Two bridges that carry sheet-metal parts slide along a fixture table on a pair of these bars and are locked in place by hand. Each bar lies along the middle of a steel strip 1,500 mm long and 60 mm wide, whose countersunk screws have 11.2 mm heads centred 17 mm to either side; aluminium shoes, 50 mm square and 28 mm high, straddle the bar, must clear the strip, and are locked by an M6 screw that presses on its side 8.5 mm above the strip. The load is under 200 N on each bar, and 100 bars are used a year.

The screw heads decide the width: their inner edges lie 17 − 5.6 = 11.4 mm from the middle, so 22.8 mm is free. The next stock width down is 20 mm, which leaves 1.4 mm to each head. It also leaves the shoes nearly 15 mm of metal on either side for the clamp screw's thread.

A height of 15 mm lets the shoe ride on the bar's top, clear of the strip, and puts a flat flank behind the clamp screw at 8.5 mm.

The material is S235 flat bar. It welds to the steel strip, so no screw heads interrupt the sliding face, and it is harder than the aluminium shoes, which therefore take the wear. With so little load a rolled and painted surface is good enough, so apart from the bevels below the bar is only sawn to the strip's full 1,500 mm and painted after welding.

The weld has to lie within the bar's outline. The shoes have a groove 20.6 mm wide and 13 mm deep, so they pass 0.3 mm from the bar's flanks and 2 mm above the strip. On a bar with square edges, a fillet with legs over 2.3 mm would touch them, and an ordinary one of 3 mm would jam them. Both lower edges therefore have a bevel of 3 mm at 45° along the whole length; stitch welds fill the bevels and are dressed flush with the flanks. The M6 clamp screw reaches down to 8.5 − 3 = 5.5 mm above the strip, so it still presses on the flat flank, 2.5 mm above the bevel.

The part in OpenSCAD (millimetres):

```openscad
// Guide bar. Its length runs along z and its height along y; it lies on the strip with the face y = -7.5.

$fn = 96;

TABLE_L = 1500;
GUIDE_BAR = [20, 15];
WELD_BEVEL = 3;  // along both lower edges; the welds to the strip fill it, flush with the flanks, so that the shoes pass

module bar_section(w, h) {
    polygon([
        [w / 2, h / 2],
        [-w / 2, h / 2],
        [-w / 2, -h / 2 + WELD_BEVEL],
        [-w / 2 + WELD_BEVEL, -h / 2],
        [w / 2 - WELD_BEVEL, -h / 2],
        [w / 2, -h / 2 + WELD_BEVEL]
    ]);
}

linear_extrude(height = TABLE_L)
    bar_section(GUIDE_BAR[0], GUIDE_BAR[1]);
```
